The job is one half of an upper-arm cover for a robot: the half on the +x side, used on both arms, 40 a year. Datum is the elbow's centre, z up the arm, y to the rear; the elbow turns about x.

Inside are:

- a spine with its side face at x = 18 and M3 threads at y = 3, z = 100 and 124;
- an elbow motor of 62 mm diameter out to x = 31.5;
- an elbow cheek of 23 mm radius out to x = 40.5, with a 4 mm cable over it out to x = 48.5;
- the cheek's arm, from y = -11 to 17, which slants in to the spine between z = 31 and 60;
- a motor sleeve of 70 mm diameter from z = 139 to 209.

The forearm, also 70 across, folds forward by 130 degrees and needs a way into the cover. The other half meets this one at x = 0.

On one arm a stop damper can strike the cover above z = 196, with up to 1.5 kN for an instant. It stays with the shoulder while the upper arm turns about z, so it can land on the x axis or up to 90 degrees to either side of it. The sleeve can take that push. Indoors, painted.

The cover joins a slim arm to a round elbow, a shape that printing in PA12 gives without tooling. The wall is 2 mm, and the edge stops 0.3 mm short of the middle.

At the elbow it becomes a drum of 72 mm diameter that ends at x = 51. Its inside at 49 clears the cable by half a millimetre. Two 10 mm posts carry the M3 screws down to the spine.

For the folded forearm the front is scooped out to 75 mm, 2.5 mm more than the sleeve all round, and a window opens below. A small pad stands in the scoop as a stop for the forearm.

A 2 mm wall would give way under the damper. So above z = 196 a solid ring runs round the whole half, fills the gap to within 0.2 mm of the sleeve and passes the push on. The pressure under the damper's small tip is high for nylon, so this spot is to be tested.

A pad 18 mm wide would back only about 13 degrees to each side of the x axis, and the damper can land up to 90 degrees off it, where a bare wall would stand 3 mm or more from the sleeve and give way. At 90 degrees the tip lands on the seam and presses on the other half too, so that half's designer is asked for the same ring, above z = 196 and 0.2 mm from the sleeve.

CAD program (CadQuery, mm):

```python
"""Left arm cover."""

import math
import cadquery as cq

WALL = 2  # printed limb covers
SEAM = 0.3  # half of the gap between two covers
SCORE, SCORE_WIDTH = 0.6, 0.8  # panel lines in the covers
NEST = 0.2  # gap round what is laid into a printed piece
FAR = 400  # beyond any piece
# rows are z, x0, x1, y0, y1, n
ARM = ((4, -46, 46, -31, 31, 3.4), (30, -45, 45, -32, 32, 3.6), (44, -41, 41, -33, 33, 3.2), (62, -37, 37, -34, 34, 2.7), (110, -38, 38, -37, 37, 2.5), (170, -41, 41, -40, 40, 2.4), (212, -41, 41, -40, 40, 2.3))


def station(z, x0, x1, y0, y1, n):
    """The outline across Z at z. n: 2 an ellipse, 3 full, 6 nearly square."""
    x, half, edges = (x0 + x1) / 2, (x1 - x0) / 2, []
    turns = [k * math.pi / 400 for k in range(401)]
    rise = [abs(math.sin(t)) ** (2 / n) if 0 < k < 400 else 0 for k, t in enumerate(turns)]
    wide = [math.copysign(abs(math.cos(t)) ** (2 / n), math.cos(t)) for t in turns]
    for high in (y1, y0):
        fine = [(x + half * w, high * r, z) for w, r in zip(wide, rise)]
        run = [0]
        for a, b in zip(fine, fine[1:]):
            run.append(run[-1] + math.dist(a, b))
        points = [cq.Vector(*fine[0])]
        for s in (run[-1] * k / 14 for k in range(1, 14)):
            i = sum(r <= s for r in run) - 1
            a, b = cq.Vector(*fine[i]), cq.Vector(*fine[i + 1])
            points.append(a + (b - a) * ((s - run[i]) / (run[i + 1] - run[i])))
        points.append(cq.Vector(*fine[-1]))
        ways = [cq.Vector(0, math.copysign(run[-1] / 14, way * high), 0) for way in (1, -1)]
        edges.append(cq.Edge.makeSpline(points, tangents=ways, parameters=list(range(15)), scale=False))
    return cq.Wire.assembleEdges(edges)


def even(rows):
    """Rows at even steps, on curves that pass through the given ones and never overshoot them."""
    steps = [math.hypot(b[0] - a[0], max(abs(v - u) for u, v in zip(a[1:5], b[1:5]))) for a, b in zip(rows, rows[1:])]
    rates = [[(v - u) / h for u, v in zip(a, b)] for a, b, h in zip(rows, rows[1:], steps)]
    between = ([2 * p * q / (p + q) if p * q > 0 else 0 for p, q in zip(a, b)] for a, b in zip(rates, rates[1:]))
    slopes, out, count = [rates[0], *between, rates[-1]], [], min(max(round(sum(steps) / 14), 12), 36)
    for i in range(count):
        s, k = i * sum(steps) / (count - 1), 0
        while k < len(steps) - 1 and s > steps[k]:
            s, k = s - steps[k], k + 1
        t, h = s / steps[k], steps[k]
        blend = (1 + 2 * t) * (1 - t) ** 2, t * t * (3 - 2 * t), t * (1 - t) ** 2 * h, t * t * (t - 1) * h
        out.append([sum(w * v for w, v in zip(blend, four)) for four in zip(rows[k], rows[k + 1], slopes[k], slopes[k + 1])])
    return out


def body(rows, wall=0):
    """A smooth solid through rows. With wall, the room inside, open at both ends."""
    near = [(rows[max(k - 1, 0)], rows[min(k + 1, len(rows) - 1)]) for k in range(len(rows))]
    insets = [[wall * min(math.hypot(1, (b[i] - a[i]) / (b[0] - a[0])), 3) for i in range(1, 5)] for a, b in near]
    rows = [(r[0], r[1] + i[0], r[2] - i[1], r[3] + i[2], r[4] - i[3], r[5]) for r, i in zip(rows, insets)]
    if wall:
        rows[0] = (rows[0][0] - 1, *rows[0][1:])
        rows[-1] = (rows[-1][0] + 1, *rows[-1][1:])
    return cq.Workplane(obj=cq.Solid.makeLoft([station(*r) for r in even(rows)]))


CUP = 70
SPINE_X = 18
SCREW_POINTS = [(3, 100), (3, 124)]  # y, z
SCREW_HEAD = SPINE_X + 3  # the heads of the M3 button screws bear here
SCREW_CLEAR, SCREW_WIDE = 3.4, 6.2
ELBOW_FOLD, ELBOW_WINDOW = 130, 40  # the wall of the covers' scoop ends at the top of their window


def drum(wall):
    side = [(51 - wall, 0), (51 - wall, (58 - wall) / 2), (45 - wall / 2, 36 - wall)]
    profile = [*side, *((-x, r) for x, r in reversed(side))]
    return cq.Workplane("XY").polyline(profile).close().revolve(360, (0, 0, 0), (1, 0, 0))


def scoop(wall):
    return cq.Workplane("XY").circle((CUP + 5) / 2 + wall).extrude(-200).rotate((0, 0, 0), (1, 0, 0), -ELBOW_FOLD)


# the room inside, less the scoop's wall, the screws' posts and the end ring
above_window = cq.Workplane("XY", origin=(0, 0, ELBOW_WINDOW)).circle(FAR / 2).extrude(FAR - ELBOW_WINDOW)
bosses = cq.Workplane("YZ", origin=(SPINE_X, 0, 0)).pushPoints(SCREW_POINTS).circle(5).extrude(120)
# passes the damper's push to the sleeve, wherever it lands
ring = cq.Workplane("XY", origin=(0, 0, 196)).circle(FAR / 2).circle(CUP / 2 + NEST).extrude(FAR - 196)
room = body(ARM, WALL).cut(scoop(WALL).intersect(above_window)).cut(bosses).cut(ring)

shell = body(ARM).cut(scoop(0)).union(drum(0)).cut(room).cut(drum(WALL))

# elbow window and the forearm's clearances
shell = shell.cut(
    cq.Workplane("YZ", origin=(-CUP / 2 - 1, 0, 0))
    .polyline([(-60, -60), (60, -60), (60, 6), (23, 6), (19, ELBOW_WINDOW), (-60, ELBOW_WINDOW)])
    .close()
    .extrude(CUP + 2)
)
shell = shell.cut(
    cq.Workplane("XZ", origin=(0, -14, 0))
    .polyline([(CUP / 2 + 1, 39), (CUP / 2 + 1, 46), (29, 62), (-29, 62), (-CUP / 2 - 1, 46), (-CUP / 2 - 1, 39)])
    .close()
    .extrude(-32)
)
shell = shell.cut(
    cq.Workplane("XY", origin=(0, 0, 6))
    .polyline([(31, 0), (31, 18), (20, 27), (-20, 27), (-31, 18), (-31, 0)])
    .close()
    .extrude(56)
)

# stop for the forearm
stop = cq.Workplane("XY").box(9, 8, 9).edges("|X").fillet(2).translate((25.5, -21, 51.5))
shell = shell.union(scoop(1).cut(scoop(-2)).intersect(stop))

# panel line
ring_line = cq.Workplane("XY", origin=(0, 0, 200)).circle(FAR / 2).extrude(SCORE_WIDTH)
shell = shell.cut(ring_line.cut(body(ARM, SCORE)))

# screw holes, counterbored from outside
heads = cq.Workplane("YZ", origin=(SCREW_HEAD, 0, 0)).pushPoints(SCREW_POINTS)
shell = shell.cut(heads.circle(SCREW_CLEAR / 2).extrude(SPINE_X - 0.1 - SCREW_HEAD))
shell = shell.cut(heads.circle(SCREW_WIDE / 2).extrude(40))

# the left half
cover = shell.intersect(cq.Workplane("YZ", origin=(SEAM, 0, 0)).circle(FAR).extrude(FAR - SEAM))

result = cover
```
